Four wires, together 4 mm thick, run loose through a steel tube with a 13 mm bore and are twisted 175° each way as a robot joint turns. Where they leave the tube they must not rub on its edge. The same bush should serve both ends. At the front the bore ends in a flat face, and the opening ahead of it clears a 19 mm circle. At the rear the tube is 15 mm across and ends flush in a 21 mm hub, with 2 mm of free height above it.

The bush goes in by hand, at the front before the tube is fitted and at the rear afterwards, and has to stay put. It must leave the wires as much room as possible. 3,000 a year.

A soft lining that can be pushed in by hand and holds itself points to TPU, injection moulded at 3,000 a year. The shank is 13.08 mm across and 6 mm long. Two barbs of 13.48 mm are squeezed by the 13 mm bore and keep it in place. Its tip is narrowed to 12.68 mm so that it enters easily.

The bore is 11 mm, which leaves a wall of about 1 mm and plenty of room round a 4 mm bundle. A head 16.6 mm across and 1.5 mm thick covers the tube's edge. It fits the 19 mm opening in front and the 2 mm of height behind. The mouth has a 0.7 mm chamfer where the wires bend out. The mould parts under the head, and the barbs are soft enough to strip from it.

CAD program (CadQuery, mm):

```python
"""Large wire bush."""

import cadquery as cq

EDGE = 0.3  # broken edges
BUSH_HEAD = 1.5
BUSH_SHANK, BUSH_PRESS, BUSH_BARB = 6, 0.08, 0.2

tube_d, tube_bore, bush_bore = 16, 13, 11

bore, shank, pitch = bush_bore, tube_bore + BUSH_PRESS, BUSH_SHANK / 3
barbs = [corner for z in (-2 * pitch, -pitch) for corner in ((shank / 2 + BUSH_BARB, z - 2 * BUSH_BARB), (shank / 2, z))]

result = (
    cq.Workplane("XZ")
    .polyline([
        (bore / 2, -BUSH_SHANK),
        (shank / 2 - 0.2, -BUSH_SHANK),
        *barbs,
        (shank / 2, 0),
        (tube_d / 2 + 0.3, 0),
        (tube_d / 2 + 0.3, BUSH_HEAD),
        (bore / 2 + 0.1, BUSH_HEAD),
    ])
    .close()
    .revolve(360, (0, 0, 0), (0, 1, 0))
    .faces(">Z").edges(cq.selectors.RadiusNthSelector(-1)).chamfer(EDGE)
    .faces(">Z").edges(cq.selectors.RadiusNthSelector(0)).chamfer(0.7)
)
```
